This plate closes a lift column and hangs its ball screw; with x sideways, y forwards and z up from the screw's axis at the column's end, it sits on a column 140 wide that starts at y −46, over M4 threads at (±64.5, −40) and (±64, 12.5), and must shift 0.25 mm each way to centre the screw. It holds two bearings, 28 across and 16 high together, from z 2.5, under a retainer with a 27.6 spigot and M3 screws at (±13, ±13); a riser above with M5 screws at (±44, −37) and (±44, 16) and 4 mm dowels at (±36, −10); M5 bumper posts below at (±20, 0); and a front cover 130 x 4, its back at y 39.5, its top at z 13, with M3 screws at x 0 and ±35, z 6. In a crash at the top the posts push up and the screw pulls down with 2.6 kN; in one at the foot the screw alone pushes up with as much; 200 a year, clean air.

At the top the crash load runs from the posts to the bearings inside this one piece, so it is a solid milled plate of 6061-T6. At the foot it runs through the retainer's four M3 screws, 650 N each, and on through the M4 screws, of which the front pair takes most: 2600 × 40 / 52.5 / 2, about 990 N each. That is about 130 MPa in the M3 and 113 MPa in the M4 threads, well under the 450 MPa yield of A2-70 screws.

Its thickness adds up: a 2.5 mm shoulder, 16 mm of bearings and 0.5 mm for the retainer's spigot make 19 mm. The shoulder's bore is 23 mm. Under 2.6 kN its root shears at 2600 / (π × 28 × 2.5), about 12 MPa.

The M4 holes are 4.5 mm, which gives the 0.25 mm of shift, so there are no dowels to the column. The riser must follow the bearings, so its dowel holes are machined in the same set-up as the bearing seat.

The plate reaches forward to y 44. A rebate 4.5 mm deep takes the cover 0.5 mm below the face, with 0.5 mm of room at its sides and top. The posts' threads stay 3.5 mm clear of the bearing bore.

The part in FreeCAD (millimetres):

```python
"""Top plate."""

import FreeCAD as App
import Part
from FreeCAD import Vector

UP, DOWN, FRONT = Vector(0, 0, 1), Vector(0, 0, -1), Vector(0, 1, 0)


def both(*points):
    """Each point and its mirror image in x."""
    return [(side * x, *rest) for x, *rest in points for side in (-1, 1)]


def level(points, z):
    """Points (x, y) at height z."""
    return [(x, y, z) for x, y in points]


PITCH = {2: 0.4, 3: 0.5, 4: 0.7, 5: 0.8, 6: 1, 8: 1.25, 12: 1}  # coarse, but for M12 x 1
CLEARANCE = {3: 3.4, 4: 4.5, 5: 5.5}
COUNTERBORE = {3: 6.5, 4: 8, 5: 9.5}
DOWEL_D, DOWEL_IN = 4, 6
BASE_T = 10
SUNK = {3: 3.3, 4: 4.5, 5: 5.5}  # depth of a counterbore
COLUMN_W, COLUMN_L, COLUMN_BACK, COLUMN_CHAMFER = 140, 915, -46, 3
COLUMN_TOP = BASE_T + COLUMN_L
BUMPER_STUD = 8
BUMPER_X = 20
HIGH_BUMPERS = both((BUMPER_X, 0))
FIXED = (12, 28, 8)
COVER_W = 130
COVER_Y = 39.5
COVER_R = 3
COVER_LAP = 13
COVER_GAP = 0.5
COVER_HIGH = [(k * 35, COLUMN_TOP + 6) for k in (-1, 0, 1)]
TOP_T, TOP_FRONT = 19, 44
TOP_SCREWS = both((64.5, -40), (64, 12.5))  # their holes let the plate shift 0.25 each way, to centre the bearings on the nut
FIXED_SUNK = 0.5
FIXED_DEPTH = FIXED_SUNK + 2 * FIXED[2]
RETAINER_SCREWS = both((13, -13), (13, 13))
SHOULDER_D = 23
RISER_SCREWS = both((44, -37), (44, 16))
RISER_DOWELS = both((36, -10))


def symmetric(half):
    """A closed outline from its right half."""
    return half + [(-x, y) for x, y in reversed(half)]


def holes(part, points, out, steps):
    """A hole at each point of the face that looks along out; steps are (diameter, depth) from its mouth."""
    return part.cut([Part.makeCylinder(d / 2, depth, Vector(*p), -out) for p in points for d, depth in steps])


def tap(part, points, out, m, depth):
    """Blind tapped holes, drilled three pitches deeper than their thread."""
    return holes(part, points, out, [(m, depth), (m - PITCH[m], depth + 3 * PITCH[m])])


def counterbore(part, points, out, m, through):
    return holes(part, points, out, [(COUNTERBORE[m], SUNK[m]), (CLEARANCE[m], through)])


def ream(part, points, out, d, depth):
    """Blind reamed holes, with chip room under the reamer."""
    drilled = round(d - 0.2, 1)
    return holes(part, points, out, [(d, depth), (drilled, depth + 1)])


# plate, with its back corners chamfered
x, c = COLUMN_W / 2, COLUMN_CHAMFER - 1
corners = level(symmetric([(x - c, COLUMN_BACK), (x, COLUMN_BACK + c), (x, TOP_FRONT)]), 0)
profile = Part.makePolygon([Vector(*p) for p in corners + corners[:1]])
part = Part.Face(profile).extrude(Vector(0, 0, TOP_T))

# rebate for the cover
x = COVER_W / 2 + COVER_GAP
rebate = Part.makeBox(2 * x, TOP_FRONT - COVER_Y, 2 * COVER_LAP + COVER_GAP, Vector(-x, COVER_Y, -COVER_LAP))
rebate = rebate.makeFillet(COVER_R + COVER_GAP, [e for e in rebate.Edges if e.BoundBox.YLength > 1])
part = part.cut(rebate)

# bearing seat, with a lead-in
part = holes(part, [(0, 0, TOP_T)], UP, [(FIXED[1], FIXED_DEPTH), (SHOULDER_D, TOP_T)])
part = part.cut(Part.makeCone((FIXED[1] + 1) / 2, FIXED[1] / 2, 0.5, Vector(0, 0, TOP_T), DOWN))

part = counterbore(part, level(TOP_SCREWS, TOP_T), UP, 4, TOP_T)
part = tap(part, level(RISER_SCREWS, TOP_T), UP, 5, 13)
part = tap(part, level(RETAINER_SCREWS, TOP_T), UP, 3, 8)
part = tap(part, level(HIGH_BUMPERS, 0), DOWN, 5, BUMPER_STUD + 1.5)
part = tap(part, [(x, COVER_Y, z - COLUMN_TOP) for x, z in COVER_HIGH], FRONT, 3, 9)
part = ream(part, level(RISER_DOWELS, TOP_T), UP, DOWEL_D, DOWEL_IN)

result = part.removeSplitter()
Part.show(result)
```
